Design the spindle of a motor's encoder. A floating coupling turns it at the front; it turns a code disc at the rear. Distances run from its front face.

- Two ball bearings, 8 x 16 x 5 mm, start at 6.8 and 13.8. Their inner rings are bonded on and need an adhesive gap of 0.02 mm on the diameter.
- The disc's hub, bore 8 mm, follows at 18.8 and is bonded too.
- A 6 mm disc magnet is glued to the rear end at 21.6.
- The coupling's tongue is 17.4 mm long, reaches 2.2 mm in, and fits a slot 4 mm wide. It has a tapered 1.6 mm peg, 1.5 mm long, 6.5 mm from the axis and about 1 mm off the slot's middle.
- The housing leaves 19.8 mm round the front end, up to 5.2.
- 18 N mm at most, 3000 r/min.
- No rust or loose flakes near the optics. 20,000 a year.

Stainless 303 needs no plating that could flake onto the disc, and it turns freely from bar.

The tongue sets the front end: a head 18 mm across and 4.5 mm long, which clears the housing by 0.9 mm. The slot runs right across it, 4 mm wide and 2.5 mm deep, so the tongue keeps 0.3 mm of end play. Small chamfers at its mouth lead the tongue in. A 2.5 mm hole for the peg, 0.7 mm off the slot's middle, goes through the remaining 2 mm. Because only one end of the slot has such a hole, the coupling enters one way only.

Behind the head a 10 mm neck ends at 6.8 and stops the first bearing on its inner ring alone. From there one journal of 7.98 mm runs to the end. It is ground in one pass and gives both bearings and the hub their 0.02 mm of adhesive. The flat rear end takes the magnet.

The part in OpenSCAD (millimetres):

```openscad
// Encoder spindle. z runs toward the rear; the front face, from which the brief measures, lies at z = 102.7.

$fn = 96;
eps = 0.01;

B688 = [8, 16, 5];
BOND_GAP = 0.02;
TAIL_D = 18;
SPINDLE_FRONT = 102.7;
KEY_W = 4;
KEY_DEPTH = 2.5;
KEY_CHAMFER = 0.3;
KEY_HOLE_D = 2.5;
KEY_HOLE_DEPTH = 2;
KEY_HOLE_AT = [6.5, -0.7];
SPINDLE_HEAD_END = 107.2;
SPINDLE_NECK_D = 10;
SPINDLE_SEAT_Z = 109.5;
SPINDLE_END = 124.3;

// The slot along x for one of the Oldham slider's tongues, below z = 0, with the hole for its peg.
module coupling_slot() {
    half = KEY_W / 2;
    hole_depth = KEY_DEPTH + KEY_HOLE_DEPTH + eps;  // breaks through the back of the head

    rotate([90, 0, 90])
        linear_extrude(TAIL_D + 2 * eps, center = true)
            polygon([
                [half + KEY_CHAMFER + eps, eps], [-half - KEY_CHAMFER - eps, eps],
                [-half, -KEY_CHAMFER], [-half, -KEY_DEPTH],
                [half, -KEY_DEPTH], [half, -KEY_CHAMFER]
            ]);
    translate([KEY_HOLE_AT[0], KEY_HOLE_AT[1], -hole_depth])
        cylinder(d = KEY_HOLE_D, h = hole_depth);
}

SPINDLE_D = B688[0] - BOND_GAP;
// Half a section through the axis, as [radius, z].
SPINDLE = [
    [0, SPINDLE_END],
    [SPINDLE_D / 2 - 0.3, SPINDLE_END],
    [SPINDLE_D / 2, SPINDLE_END - 0.3],
    [SPINDLE_D / 2, SPINDLE_SEAT_Z],
    [SPINDLE_NECK_D / 2, SPINDLE_SEAT_Z],
    [SPINDLE_NECK_D / 2, SPINDLE_HEAD_END],
    [TAIL_D / 2, SPINDLE_HEAD_END],
    [TAIL_D / 2, SPINDLE_FRONT],
    [0, SPINDLE_FRONT]
];

difference() {
    rotate_extrude() polygon(SPINDLE);
    translate([0, 0, SPINDLE_FRONT])
        rotate([180, 0, 0]) rotate([0, 0, -90])
            coupling_slot();
}
```
